Each sensor has four of these contacts, which join a cable socket to a circuit board. That makes 400,000 a year. Distances run along the pin from its tip.

- Socket end: 1 mm in diameter, straight and exposed for 6.5 mm, to IEC 61076-2-101. The pins stand on a 5 mm circle, 1.77 mm from each of the plug's two centre planes.
- Plastic is moulded round the pin from 6.5 to 13.5. Both ends must draw straight out of the mould.
- Light windows, 2.5 mm across and centred at 8.5, look in between the pins and must stay clear.
- Board: it lies on one centre plane, 0.8 mm thick. Its solder pads are 1.4 x 2.6 mm, centred at 15.7 and 2.6 mm from the board's centre line.
- Loads: 25 N shared by the four pins when plugging; 100 mA.
- One piece must serve all four positions.

The tail has to end up closer to the board and further out along it, by 0.82 mm each way. Together that is one sideways step of 1.16 mm at 45 degrees. A flat crank makes it, and the same pin, turned about its axis, fits all four positions.

The pin is 1 mm brass wire, pointed, bent and gold-finished. It stays straight for 8.5 mm, to the middle of the windows, so the crank's sideways shift is still small where it passes them. Two 35 degree bends of 2 mm radius then make the step and end about 11.4 mm from the tip. The whole crank is thus buried in plastic, which keeps the pin from being pushed or pulled through, while both ends leave the mould straight.

The 5.3 mm tail ends 16.7 mm from the tip and covers 2.3 mm of the pad. It lies 0.05 mm off the board's face, a gap that solder fills. Both ends have a 0.25 mm chamfer, which helps the tip into the socket.

CAD program (OpenSCAD, mm):

```openscad
// Contact pin. Its origin is its tip. The crank, toward -x, also anchors it in the insert.

$fn = 96;

board_play = 0.3;
glue_gap = 0.05;
window_z = 11;
pin_d = 1;
pin_circle = 5;
pin_tip_z = 2.5;
pin_chamfer = 0.25;
pin_offset = pin_circle / 2 * sin(45);
pocket_z = 10;
board_z = pocket_z + board_play;  // a jig holds the board square and at this height as the pins are soldered
board_t = 0.8;
crank_at = window_z - pin_tip_z;
crank_r = 2;
crank_angle = 35;
pad_l = 2.6;
pad_y = 7.9;
crank_side = pin_offset - (board_t + pin_d) / 2 - glue_gap;  // toward the board, and as far toward its edge
crank_shift = crank_side / sin(45);
crank_sin = sin(crank_angle);
crank_cos = cos(crank_angle);
crank_run = (crank_shift - 2 * crank_r * (1 - crank_cos)) / crank_sin;
crank_top = pin_tip_z + crank_at + 2 * crank_r * crank_sin + crank_run * crank_cos;
tail_l = board_z + pad_y + pad_l / 2 - board_play - crank_top;
eps = 0.01;

// Straight end of the pin, up from its chamfered face
module leg(l) {
    rotate_extrude()
        polygon([
            [0, 0],
            [pin_d / 2 - pin_chamfer, 0],
            [pin_d / 2, pin_chamfer],
            [pin_d / 2, l + eps],
            [0, l + eps]
        ]);
}

// Starts at the origin along +z and turns toward -x
module bend() {
    translate([-crank_r, 0, 0])
        rotate([90, 0, 0])
            rotate_extrude(angle = crank_angle)
                translate([crank_r, 0])
                    circle(d = pin_d);
}

module run() {
    translate([-crank_r * (1 - crank_cos), 0, crank_at + crank_r * crank_sin])
        rotate([0, -crank_angle, 0])
            translate([0, 0, -eps])
                cylinder(d = pin_d, h = crank_run + 2 * eps);
}

union() {
    leg(crank_at);
    translate([0, 0, crank_at])
        bend();
    run();
    translate([-crank_shift, 0, crank_top - pin_tip_z])
        rotate([0, 180, 0])
            bend();
    translate([-crank_shift, 0, crank_top - pin_tip_z + tail_l])
        rotate([0, 180, 0])
            leg(tail_l);
}
```
